Each side of an outdoor rover needs a piece that carries half of a 47 kg instrument deck, in jolts of 3 g down and 0.5 g sideways, and lets the deck be lifted off. Measured fore and aft from the middle and up from the ground, it stands on a shelf at 170 mm, 156 wide, locates on 8 mm pins at (±25, 188) and meets M8 nuts at (±50, 188), M8 threads in rail ends at (±170, 437) and a rail's M6 slot at 480, all in one upright plane; two cross braces meet it with M6 screws 16 mm inboard, 228 and 298 mm up lines that run from (±79, 170) to (±219, 460). Tyres 235 across, centred at (±229, 117), rise 25 mm beside it; 40 a year.

The foot has to stand between two tyres while the top reaches rail ends 340 mm apart, so the piece is a trapezium, about 160 mm wide below and 440 above. It is 3 mm 5052, laser cut and folded.

Downward it carries 47 × 9.81 × 3 / 2 = 690 N, which is little for upright sheet. The side load, 115 N, bends the sheet the weak way. Both slanted edges are therefore folded inward as 26 mm lips, and the braces are screwed to these.

Two open slots, 8.3 mm wide and flared to 18 at the foot, find the pins as the deck is lowered. They end 1.2 mm above the pins, so the weight rests on the shelf and the pins only locate. With the lower M8 screws out, two on each side, the deck stands but isn't held: the shelves reach only 78 mm fore and aft of the middle, so even laden and centred it resists tipping with just 47 × 9.81 × 0.078 = 36 N m, and with less when empty. Someone must hold it before these screws are drawn.

A four-sided window, 122 mm high, takes weight from the middle, where the load passes down either side.

The model, in OpenSCAD:

```openscad
// Side support. Drawn lying: x along the rover, y the height above the ground, z outward. The slanted edges are folded in.

$fn = 96;

BAR = 40;
DECK_Z = 500;
PLATE_T = 3;
FLOOR_Z = DECK_Z - BAR;
CROSS_Y = 170;
CROSS_Z = FLOOR_Z - PLATE_T - BAR / 2;
SIDE_TOP = 496;
SIDE_FOOT = 170;
SIDE_HALF = [85, 225];
SIDE_LIP = 26;
SIDE_WINDOW = [[60, 272], [108, 394]];
SIDE_SCREWS_Y = [-190, 190];
BRACE_SCREWS_AT = [228, 298];
BRACE_SCREW_IN = 16;
OUTRIGGER_Y = 50;
OUTRIGGER_Z = 188;
DECK_PIN_Y = 25;
DECK_PIN = 8;
CLEAR_6 = 6.6;
CLEAR_8 = 9;
eps = 0.01;

foot = SIDE_HALF[0];
top = SIDE_HALF[1];
edge = [top - foot, FLOOR_Z - SIDE_FOOT];
half = DECK_PIN / 2 + 0.15;

// A symmetric outline from its right half.
function both_sides(half) = concat(
    half,
    [for (i = [len(half) - 1 : -1 : 0])
        [for (k = [0 : len(half[i]) - 1]) k == 0 ? -half[i][k] : half[i][k]]]
);

// The arc that rounds corner p between its neighbours a and b.
function corner(a, p, b, r) =
    let (
        u = (a - p) / norm(a - p),
        v = (b - p) / norm(b - p),
        h = acos(u * v) / 2,
        c = p + (u + v) / norm(u + v) * r / sin(h),
        from = p + u * r / tan(h) - c,
        start = atan2(from[1], from[0]),
        sweep = (cross(p - a, b - p) > 0 ? 1 : -1) * (180 - 2 * h),
        n = ceil($fn * abs(sweep) / 360)
    )
    [for (i = [0 : n]) c + r * [cos(start + sweep * i / n), sin(start + sweep * i / n)]];

// A polygon of [u, v] or [u, v, corner radius].
module outline(points, r = 0) {
    n = len(points);
    xy = [for (p = points) [p[0], p[1]]];
    polygon([
        for (i = [0 : n - 1])
            let (own = len(points[i]) > 2 ? points[i][2] : r)
            each own > 0
                ? corner(xy[(i + n - 1) % n], xy[i], xy[(i + 1) % n], own)
                : [xy[i]]
    ]);
}

// Round holes through the plate.
module pierce(points, d) {
    for (p = points)
        translate([p[0], p[1], -eps])
            cylinder(d = d, h = PLATE_T + 2 * eps);
}

// Both slanted edges: x outward, y up along the edge.
module on_edges() {
    for (m = [0, 1])
        mirror([m, 0, 0])
            translate([foot - 6, SIDE_FOOT, 0])
                rotate([0, 0, -atan2(edge[0], edge[1])])
                    children();
}

module lip() {
    translate([0, norm(edge) - 12, 0])
        rotate([90, 0, 0])
            linear_extrude(norm(edge) - 20)
                outline([
                    [-1, 0],
                    [PLATE_T, 0, PLATE_T],
                    [PLATE_T, -SIDE_LIP],
                    [2 * PLATE_T, -SIDE_LIP],
                    [2 * PLATE_T, PLATE_T, 2 * PLATE_T],
                    [-1, PLATE_T]
                ]);
}

difference() {
    union() {
        linear_extrude(PLATE_T)
            outline(both_sides([[foot - 6, SIDE_FOOT, 3], [top - 6, FLOOR_Z], [top - 6, SIDE_TOP, 4]]));
        on_edges() lip();
    }

    on_edges()
        for (at = BRACE_SCREWS_AT)
            translate([0, at, -BRACE_SCREW_IN])
                rotate([0, 90, 0])
                    cylinder(d = CLEAR_6 + 0.4, h = 6 * PLATE_T, center = true);

    translate([0, 0, -eps])
        linear_extrude(PLATE_T + 2 * eps) {
            outline(both_sides(SIDE_WINDOW), r = 6);

            // flared slots drop over the 8 mm pins
            for (y = [-DECK_PIN_Y, DECK_PIN_Y])
                translate([y, 0])
                    outline(both_sides([
                        [half + 5, SIDE_FOOT - eps],
                        [half + 5, SIDE_FOOT],
                        [half, SIDE_FOOT + 10],
                        [half, OUTRIGGER_Z + half + 1, 3]
                    ]));
        }

    pierce([for (y = SIDE_SCREWS_Y) [y, DECK_Z - BAR / 2]], CLEAR_6);
    pierce(both_sides([[OUTRIGGER_Y, OUTRIGGER_Z], [CROSS_Y, CROSS_Z]]), CLEAR_8);
}
```
